Closing the underside of a hobby servo, this cover meets a case of 19.8x40.4 mm outline at height 5.4, measured from the floor, and is clamped by four 2 mm screws at 15.6x36.2 whose 3.8 mm heads fill heights 0 to 1.66. Above it, with y from mid-length, hang a motor at y -10 whose tags end at 2.8, and a 17.2 mm wide circuit board with its underside at 10.6, from y -1.1 to 18.9, which must not drop if the servo is knocked; inside the +y end wall a rubber lead seal has a flange 7.4 mm wide and 1 mm thick that reaches down to 4.6. No output load reaches the cover, only the screws' clamping; it must keep out dust, and 200,000 are needed a year.

The job is to close, clamp and keep the board up. A shallow tray does this, injection moulded in PA6-GF30, which bears the pressure of the screw heads.

The floor is 1.4 mm thick, from height 1 to 2.4, which leaves 0.4 mm under the motor's tags. The heads sit in corner seats only 0.66 mm deep and stand 1 mm proud, so more plastic remains above them to take the clamping.

A 1.2 mm lip stands inside the case wall and makes a stepped path against dust. It is cut away at the lead, with a pocket 7.6 mm wide and 0.9 mm deep below the rim for the seal's flange.

Four props rise from the floor near the board's side edges. They end at 10.4, 0.2 mm under the board, so they catch it after a knock but do not bend it when the cover is screwed down.

CAD program (build123d, mm):

```python
"""Bottom cover."""

from math import radians, tan
from typing import NamedTuple
from build123d import *

class Screw(NamedTuple):
    d: float
    length: float
    head_d: float
    head_h: float
    point: float
    flange: float = 0


CASE_W, CASE_L, CASE_R = 20.2, 40.8, 1.2  # at the upper seam
BASE = 1
LOWER_SEAM = 5.4
UPPER_SEAM = 27
DRAFT, SHORT_DRAFT = 0.5, 1
EDGE_R = 0.5
CORNER_R = 0.6
WALL = 0.95  # at the seams
LOWER_LIP_H = 1.2
LIP_T = 0.9
LIP_PLAY = 0.1
SEAM_GAP, SEAM_DEPTH = 0.1, 0.3
LOWER_INSET = (UPPER_SEAM - LOWER_SEAM) * tan(radians(DRAFT))
SCREW_X, SCREW_Y = 15.6, 36.2
CASE_SCREW = Screw(2, 32, 3.8, 1.66, 1.6)
SCREW_SEAT, SEAT_R = CASE_SCREW.head_h, 2.3
SCREW_CLEAR = 2.2
POST_R = 2.1
END_PLAY = 0.1
LEAD_IN = 0.3
FLOOR_T = 1.4
RIB_T = 1
BOARD_Z = 10.6
PROP_Y = (2.5, 14.4)
PROP_X = (7.2, 8.4)
NECK_W = 5.8
FLANGE_LAP = 0.8
END_WALL_Y = CASE_L / 2 - LOWER_INSET


def at_height(z):
    return Plane.XY.offset(z)


def extrude_drafted(amount, draft_angle, mode=Mode.ADD, end_r=0):
    """Extrudes the last sketch along z and drafts its walls; a positive angle narrows it away from the sketch. end_r rounds the far edge."""
    for prism in extrude(amount=amount, mode=Mode.PRIVATE).solids():
        start, *walls, _ = prism.faces().sort_by(Axis.Z, reverse=amount < 0)
        drafted = prism.draft(walls, Plane(start.center(), z_dir=(0, 0, amount)), draft_angle)
        if end_r:
            drafted = drafted.fillet(end_r, drafted.edges().group_by(Axis.Z, reverse=amount < 0)[-1])
        add(drafted, mode=mode)


def case_outline(inset, posts=0, corner_r=0):
    """The case in plan, drawn in by inset; posts is the radius that is left round each case screw, corner_r its blend into the walls."""
    with BuildSketch(mode=Mode.PRIVATE) as outline:
        RectangleRounded(CASE_W - 2 * inset, CASE_L - 2 * inset, max(CASE_R - inset, 0.5))
        if posts:
            add(corner_quadrants(posts), mode=Mode.SUBTRACT)
        if corner_r:
            fillet([v for v in outline.vertices() if max(abs(v.X) - CASE_W / 2, abs(v.Y) - CASE_L / 2) > -inset - 0.01], corner_r)
    return outline.sketch


def corner_quadrants(radius):
    """A round about each case screw, run out to both walls."""
    with BuildSketch(mode=Mode.PRIVATE) as corners:
        with GridLocations(SCREW_X + 2 * radius, SCREW_Y + 2 * radius, 2, 2):
            RectangleRounded(4 * radius, 4 * radius, radius)
    return corners.sketch


def lip(seam, inset, height):
    """The lip, with its lead-in, that stands inside a wall whose outside is drawn in by inset; it stops short of the corner posts."""
    with BuildPart(mode=Mode.PRIVATE) as rim:
        with BuildSketch(at_height(seam)):
            add(case_outline(inset + WALL + LIP_PLAY))
        extrude(amount=height)
        chamfer(rim.edges().group_by(Axis.Z)[-1], LEAD_IN)
        with BuildSketch(at_height(seam)):
            add(case_outline(inset + WALL + LIP_T))
            add(corner_quadrants(POST_R + CORNER_R))
        extrude(amount=height, mode=Mode.SUBTRACT)
    return rim.part


def screw_places():
    return GridLocations(SCREW_X, SCREW_Y, 2, 2)


rim_top, floor = LOWER_SEAM - SEAM_GAP, BASE + FLOOR_T
with BuildPart() as cover:
    with BuildSketch(at_height(rim_top)):
        add(case_outline(LOWER_INSET))
    extrude_drafted(BASE - rim_top, SHORT_DRAFT)
    fillet(cover.edges().group_by(Axis.Z)[0], EDGE_R - 0.1)
    # Shallow seats for the screw heads
    with BuildSketch(at_height(SCREW_SEAT)):
        add(corner_quadrants(SEAT_R))
    extrude(amount=-SCREW_SEAT, mode=Mode.SUBTRACT)
    # Seat, lip, room, screw holes and the four props that stand just clear under the board
    with BuildSketch(at_height(rim_top)):
        add(case_outline(LOWER_INSET + SEAM_DEPTH))
    extrude(amount=SEAM_GAP)
    add(lip(LOWER_SEAM, LOWER_INSET, LOWER_LIP_H))
    with BuildSketch(at_height(LOWER_SEAM)):
        add(case_outline(LOWER_INSET + WALL + LIP_T, POST_R))
    extrude_drafted(floor - LOWER_SEAM, SHORT_DRAFT, mode=Mode.SUBTRACT, end_r=EDGE_R - 0.1)
    with BuildSketch(at_height(LOWER_SEAM + LOWER_LIP_H)):  # room for the inner flange of the cable grommet
        with Locations((0, END_WALL_Y - WALL)):
            Rectangle(NECK_W + 2 * (FLANGE_LAP + END_PLAY), 2 * WALL, align=(Align.CENTER, Align.MAX))
    extrude(amount=-LOWER_LIP_H - FLANGE_LAP - END_PLAY, mode=Mode.SUBTRACT)
    with BuildSketch(at_height(LOWER_SEAM)):
        with screw_places():
            Circle(SCREW_CLEAR / 2)
    extrude_drafted(-LOWER_SEAM, -DRAFT, mode=Mode.SUBTRACT)
    inner, outer = PROP_X
    with BuildSketch(at_height(BOARD_Z - 2 * END_PLAY)):
        with Locations(*[(side * (inner + outer) / 2, y) for side in (-1, 1) for y in PROP_Y]):
            Rectangle(outer - inner, RIB_T)
    extrude_drafted(floor - BOARD_Z + 2 * END_PLAY, -DRAFT)

result = cover.part
```
